- Bed for one length of gear rack on top of a welded box beam. Six lie end to end, 360 a year.
- The beam's top wall is 8 mm thick and not true after welding.
- Datum: middle of the rack's length and width.
- Rack: 593.8 mm long, 30 mm wide; the lengths butt together and must keep tooth pitch across each joint.
- Rack screws: four M8 x 30 at ±80 and ±240 mm, on a line 4 mm to the side away from the teeth. Their heads bear 20 mm above the rack's underside.
- One 10 x 40 mm pin at the middle of that line, with 30 mm of it in the rack.
- Tooth load: 2 kN along the rack at peak and 0.7 kN sideways, from a travelling pinion.
- Wood dust and oil.

The beam's wall isn't true enough to hold the rack, so each length gets a bed that can be machined once the welding is over. It is S235 flat bar, stitch welded to the beam and, after straightening and stress relief, milled true to 35 x 11.5 mm. The 30 mm rack lies fully on it with 2.5 mm to spare at each side.

The thickness follows the fasteners. The screws reach 10 mm below the rack, which gives 1.25 diameters of thread within 11.5 mm. The pin also goes in by 10 mm. At 2 kN it is sheared with 2,000 / 78.5 = 25 MPa, even if the screws' friction gives nothing.

The bar is 593 mm long, 0.8 mm shorter than the rack. The gap keeps neighbouring beds apart, so the racks alone set the pitch. The pin's hole is drawn finished, with a lead-in at both mouths, but it must not be made before welding, or the beds would set the pitch after all. It is drilled and reamed through rack and bed together, once the racks are aligned and screwed down. With the rack above and the beam below, neither lead-in can be cut by then, and both are left out. The pin doesn't need them: the rack's hole, reamed in line, guides it into the bed, and it ends 1.5 mm above the bed's underside.

The part in CadQuery (millimetres):

```python
"""Beam rack seat."""

import math
import cadquery as cq


def row(pitch, count, middle=0):
    return [middle + pitch * (k - (count - 1) / 2) for k in range(count)]


X_SEAT = (35, 11.5)
MODULE = 3
RACK = 30
RACK_TEETH = 63
TOOTH_PITCH = math.pi * MODULE
RACK_L = RACK_TEETH * TOOTH_PITCH
RACK_PIN, RACK_PIN_AT = (10, 40), (RACK_L / 2, 11)
RACK_HOLES = [(x, RACK_PIN_AT[1]) for x in row(160, 4, RACK_L / 2)]


def seat(piece, x, y, d, lead=0.5):
    """A fitted bore through the piece, with a lead-in at both mouths."""
    return (
        piece.faces(">Z")
        .workplane(origin=(0, 0, 0))
        .pushPoints([(x, y)])
        .hole(d)
        .edges(cq.selectors.RadiusNthSelector(-1))
        .chamfer(lead)
    )


section = X_SEAT
y = RACK_PIN_AT[1] - RACK / 2

piece = (
    cq.Workplane("XY")
    .box(math.floor(RACK_L), *section, centered=(True, True, False))
    .faces(">Z")
    .workplane(origin=(0, 0, 0))
    .pushPoints([(x - RACK_L / 2, y) for x, _ in RACK_HOLES])
    .hole(8)
)

result = seat(piece, 0, y, RACK_PIN[0])
```
